Behind the shoulders, a toy robot's body needs a shell that also houses a speaker 27 mm across and 4.5 mm deep, which must be heard from behind. Datum: the robot's vertical axis and the floor. The front shell meets it on the plane through the axis; its 4.6 mm screw bosses end 10 mm ahead of that plane at (±28.4, 84.3) and 11 mm ahead at (±35, 56). Both shells share 7.4 mm arm pegs, 78 mm up, in a wall 35.2 to 38 mm out, and a head collar of 27 mm radius with a 28.5 mm flange below 90.2 mm. The head is a ball of 39 mm radius centred 114.5 mm up. A water tank's shelf and sump come down to 104.3 mm above the floor. Below, the shell stands on a gear cover at 28.5 mm, screwed at 28.5 mm to each side and back, round wheel arches of 26.85 mm radius. One per toy, 100,000 toys a year, each to survive falls from 850 mm.

The speaker gets a room of its own: the shell swells into a backpack, 50.5 × 42 mm at its root and open to the inside. Its 5° taper lets it draw backward. Its top is cut to a ball of 39.2 mm radius, 0.2 mm clear of the head, and stays below the tank.

A ring inside the backpack centres the speaker, and five slots 1.4 mm wide let the sound out.

I mould it in ABS with a 1.2 mm wall. Four screw tubes reach forward past the seam to the front shell's bosses, whose ends enter sockets and align the halves. Under each screw head 1.5 mm of plastic remains, so an 8 mm screw grips 6.5 mm.

The shoulder bores and wheel openings complete those of the front shell, and lugs 7 mm high take the screws from below. The neck lip runs only 28° behind the seam at each side, where the backpack's room cuts it off; with the front shell's half it covers 236° of the collar's flange.

The model, in CadQuery:

```python
"""Body rear."""

from math import cos, hypot, radians, sin, tan
import cadquery as cq

SHELL = 1.2  # wall thickness
DRAFT = 1
RIB_DRAFT = 0.6
PILOT_D = 1.8
CLEAR_D = 2.5
BOSS_D = 4.6
WELL_D = 4.9
WHEEL_R = 24.5
AXLE_Z = WHEEL_R
RUN = 0.15
BAND_Z = (23.3, 28.5)
CORNER_SCREW = 28.5
ARCH_R, ARCH_KNEE, ARCH_LEAN = 27, 19, 2
SKIN = [(26, 47, 47, 44.9), (31, 47.2, 47.2, 45.1), (36, 47.4, 47.4, 45.2), (41, 47.4, 47.3, 44.7), (46, 47.2, 46.9, 43.6),
        (51, 46.5, 45.8, 41.9), (56, 44.6, 43, 39.6), (61, 41.2, 38.2, 37.6), (66, 38.6, 34.7, 36.4), (71, 37.7, 33.6, 35.9),
        (76, 37.4, 33.4, 35.7), (81, 37, 33.2, 35.4), (86, 35.8, 32.7, 34.5), (91, 32.8, 31.8, 32.4), (96, 28, 29.5, 28.8)]
HEM_Z, LUG_H = BAND_Z[1], 7
LEG_RIDGE = (36.9, 9, 48)  # a barrel that swells each leg: its axis on the diagonal, its radius and its top
NECK_R, NECK_Z, NECK_SLOPE = 27, 91.7, 5
BODY_SCREWS = [(28.4, 84.3, 10), (35, 56, 11)]  # x, z, and how far the joint lies before the seam
PACK_FROM, PACK_TO, PACK_SIZE, PACK_Z, PACK_TAPER, PACK_TILT = 12, 53, (50.5, 42), 83.6, 5, 4
PACK_ROUND = (9, 16, 8)  # top corners, bottom corners and back edge
SPEAKER_D = 27
SPEAKER_Y = 46.5
SPEAKER_Z = 86
GRILLE_PITCH = 3.2
HEAD_Z, HEAD_R = 114.5, 39
SHOULDER_Z = 78
ARM_SEAT = (35.2, 38)  # the body's bearing, inside and outside
ARM_PEG_D = 7.4
FRONT = cq.Location(cq.Plane.named("XZ"))  # x to the right, y up, z forward
SIDE = cq.Location(cq.Plane.named("YZ"))  # x backward, y up, z to the right


def slope(angle):
    return tan(radians(angle))


def polar(r, angle):
    return r * cos(radians(angle)), r * sin(radians(angle))


def pos(x=0, y=0, z=0):
    return cq.Location((x, y, z))


def rot(x=0, y=0, z=0):
    """A turn about one of the axes."""
    return cq.Location((0, 0, 0), (x, y, z))


def turned(*corners):
    """A solid of revolution about z through corners (radius, z)."""
    return cq.Workplane("XZ").polyline(corners).close().revolve(360, (0, 0, 0), (0, 1, 0)).val()


def pin(d, z0, z1):
    return cq.Solid.makeCylinder(d / 2, abs(z1 - z0), cq.Vector(0, 0, min(z0, z1)))


def boss(d, tip, root, draft=RIB_DRAFT):
    """A boss or core pin: d across at its tip, thicker toward its root."""
    return turned((0, tip), (d / 2, tip), (d / 2 + abs(root - tip) * slope(draft), root), (0, root))


def pilot(mouth, floor):
    """The hole for a tapping screw, PILOT_D across at half depth."""
    return boss(PILOT_D - abs(mouth - floor) * slope(RIB_DRAFT), floor, mouth)


def drafted(profile, root, tip, draft=DRAFT):
    """An outline at height root, drawn up or down to tip and narrowing on the way."""
    solid = profile.extrude(abs(tip - root), taper=draft).val()
    if tip < root:
        solid = solid.mirror("XY")
    return solid.moved(pos(0, 0, root))


def rib(x, y, tip, root, draft=RIB_DRAFT):
    """A rib that spans x and y (from, to) at its tip, thicker toward its root."""
    more = abs(root - tip) * slope(draft)
    (x0, x1), (y0, y1) = sorted(x), sorted(y)
    profile = cq.Workplane("XY").center((x0 + x1) / 2, (y0 + y1) / 2).rect(x1 - x0 + 2 * more, y1 - y0 + 2 * more)
    return drafted(profile, root, tip, draft)


def block(x, y, z):
    return rib(x, y, z[1], z[0], 0)


def ball(r):
    """A ball with its poles on z and its seam at the back."""
    return cq.Workplane("XY").sphere(r).val().moved(rot(z=90))


def along_axle():
    """A place on the front drive's axle, with z pointing outward."""
    return pos(0, 0, AXLE_Z) * FRONT


def arch(r):
    """A wheel arch about the axle: a round top, straight shoulders and upright legs."""
    knee = polar(r / cos(radians(ARCH_KNEE)), ARCH_KNEE)
    shoulder = polar(r, 2 * ARCH_KNEE)
    foot = (knee[0] + (knee[1] + 6) * slope(ARCH_LEAN), -6)
    return (
        cq.Workplane("XY")
        .moveTo(*shoulder)
        .threePointArc((0, r), (-shoulder[0], shoulder[1]))
        .lineTo(-knee[0], knee[1])
        .lineTo(-foot[0], foot[1])
        .lineTo(*foot)
        .lineTo(*knee)
        .close()
    )


def skin(inset):
    """The body's front, inset from its outside, running a little past the seam."""
    sections = []
    for k, (z, *sizes) in enumerate(SKIN):
        below, above = SKIN[max(k - 1, 0)], SKIN[min(k + 1, len(SKIN) - 1)]
        side, front, corner = (size - inset * hypot(1, (b - a) / (above[0] - below[0])) for size, a, b in zip(sizes, below[1:], above[1:]))
        oval = lambda a: 1 / hypot(cos(radians(a)) / side, sin(radians(a)) / front)
        points = [cq.Vector(*polar(oval(a) + (corner - oval(45)) * sin(radians(2 * a)) ** 2, -a), z) for a in range(-30, 211, 15)]
        curve = cq.Edge.makeSpline(points, parameters=list(range(len(points))))
        sections.append(cq.Wire.assembleEdges([curve, cq.Edge.makeLine(points[-1], points[0])]))
    return cq.Solid.makeLoft(sections)


def neck_cone(z):
    """All that lies above a shallow cone through the neck at height z."""
    return turned((0, z + NECK_R * slope(NECK_SLOPE)), (60, z - (60 - NECK_R) * slope(NECK_SLOPE)), (60, 120), (0, 120))


def backpack(inset=0.0, start=0.0):
    top, bottom, edge = (r - inset for r in PACK_ROUND)
    more = start * slope(PACK_TAPER)
    width, height = (size - 2 * inset + 2 * more for size in PACK_SIZE)
    plan = (
        cq.Sketch()
        .rect(width, height)
        .vertices("<Y")
        .fillet(top + more + 3.6)
        .reset()
        .vertices(">Y")
        .fillet(bottom + more + 3.6)
        .reset()
    )
    solid = (
        cq.Workplane("XY")
        .placeSketch(plan)
        .extrude(PACK_TO - PACK_FROM - inset + start, taper=PACK_TAPER)
        .faces(">Z")
        .edges()
        .fillet(edge)
        .val()
    )
    return solid.moved(pos(0, PACK_FROM, PACK_Z) * rot(x=PACK_TILT - 90) * pos(0, 0, -start))


def end_arch():
    """The opening over the front wheel, widening forward."""
    return drafted(arch(ARCH_R + 22 * slope(RIB_DRAFT)), CORNER_SCREW + 22, CORNER_SCREW, RIB_DRAFT).moved(along_axle())


def side_arches():
    return [drafted(arch(ARCH_R), CORNER_SCREW + 3.5, 52, 0).moved(rot(z=way) * along_axle()) for way in (90, -90)]


def arm_bores():
    return [pin(ARM_PEG_D + RUN, side * (ARM_SEAT[0] - 0.5), side * (ARM_SEAT[1] + 1)).moved(pos(0, 0, SHOULDER_Z) * SIDE) for side in (1, -1)]


def corner_pilots():
    return [pilot(HEM_Z - 1, HEM_Z + LUG_H).moved(pos(side * CORNER_SCREW, -CORNER_SCREW)) for side in (1, -1)]


def leg_ridge():
    out, r, top = LEG_RIDGE
    ridge = (
        cq.Workplane("XZ")
        .moveTo(r - 1.1, HEM_Z - 1)
        .threePointArc((r, HEM_Z + 6), (r - 3.6, top))
        .lineTo(0, top)
        .lineTo(0, HEM_Z - 1)
        .close()
        .revolve(360, (0, 0, 0), (0, 1, 0))
    )
    return ridge.val().moved(pos(0, -out) * rot(z=90))


def body_half(outside=(), hollow=(), inside=()):
    """What both halves of the body share, as the front one stands."""
    room = (
        cq.Workplane(obj=skin(SHELL))
        .cut(neck_cone(NECK_Z - 1.4))
        .union(pin(2 * NECK_R + 0.3, NECK_Z - 4, NECK_Z + 4))
    )
    for solid in hollow:
        room = room.union(solid)
    for side in (1, -1):
        room = room.cut(rib((side * ARM_SEAT[0], side * 42), (SHOULDER_Z - 6.5, SHOULDER_Z + 6), -1, 20).moved(FRONT))
        room = room.cut(rib((side * (ARCH_R - 1), side * (CORNER_SCREW + 2.3)), (HEM_Z - 3, HEM_Z + LUG_H), CORNER_SCREW, 42, DRAFT).moved(FRONT))
    for solid in inside:
        room = room.cut(solid)

    half = cq.Workplane(obj=skin(0)).cut(neck_cone(NECK_Z))
    for side in (1, -1):
        seat = turned(*((r, side * x) for r, x in ((0, 34), (10.6, 34), (9, ARM_SEAT[1] - 0.07), (0, ARM_SEAT[1] + 0.08))))
        half = half.union(seat.moved(pos(0, 0, SHOULDER_Z) * SIDE))
        half = half.union(leg_ridge().moved(rot(z=side * 45)))
    for solid in outside:
        half = half.union(solid)
    half = half.intersect(block((-60, 60), (-70, 0), (HEM_Z, 110))).cut(room)
    for solid in [end_arch(), *side_arches(), *arm_bores()]:
        half = half.cut(solid)
    for side in (1, -1):
        half = half.union(pin(BOSS_D, HEM_Z, HEM_Z + LUG_H - 0.1).moved(pos(side * CORNER_SCREW, -CORNER_SCREW)))
    for solid in corner_pilots():
        half = half.cut(solid)
    return half


def screw_places(screws):
    """Where a front boss meets a rear tube; z points forward."""
    return [FRONT * pos(side * x, z, forward) for x, z, forward in screws for side in (1, -1)]


def screw_tube(length):
    return boss(WELL_D + 2, 0.8, -length)


def screw_well():
    """The well in a rear tube, the screw's hole, and the socket that takes the front boss."""
    return turned((0, 1), (BOSS_D / 2 + 0.35, 1), (BOSS_D / 2 + 0.05, 0), (CLEAR_D / 2, 0), (CLEAR_D / 2, -1.5), (WELL_D / 2, -1.5), (WELL_D / 2 + 45 * slope(RIB_DRAFT), -46.5), (0, -46.5))


def helmet_room():
    return ball(HEAD_R + 0.2).moved(pos(0, 0, HEAD_Z) * rot(y=90))


about_turn = rot(z=180)
places = screw_places(BODY_SCREWS)
speaker = pos(0, SPEAKER_Y, SPEAKER_Z) * FRONT
# the speaker's seat
ring = boss(SPEAKER_D + 2.4, 2.5, -9).cut(
    turned((0, 3), (SPEAKER_D / 2 + 0.15, 3), (SPEAKER_D / 2 + 0.05, 0), (SPEAKER_D / 2 - 1, 0), (SPEAKER_D / 2 - 1.2, -9), (0, -9))
)
inside = [*(screw_tube(45).moved(p).intersect(block((-60, 60), (-1, 30), (40, 100))) for p in places), ring.moved(speaker)]

rear = body_half(
    [backpack().cut(helmet_room()).moved(about_turn)],
    [backpack(SHELL, 14).moved(about_turn)],
    [s.moved(about_turn) for s in inside],
).rotate((0, 0, 0), (0, 0, 1), 180)
for place, (_, _, forward) in zip(places, [s for s in BODY_SCREWS for _ in range(2)]):
    rear = rear.union(screw_tube(forward + 1).moved(place)).cut(screw_well().moved(place))
for k in range(-2, 3):
    slot = (
        cq.Workplane("XZ", origin=(k * GRILLE_PITCH, SPEAKER_Y, SPEAKER_Z))
        .slot2D(14 - k * k, 1.4, 90)
        .extrude(-10)
    )
    rear = rear.cut(slot)

result = rear
```
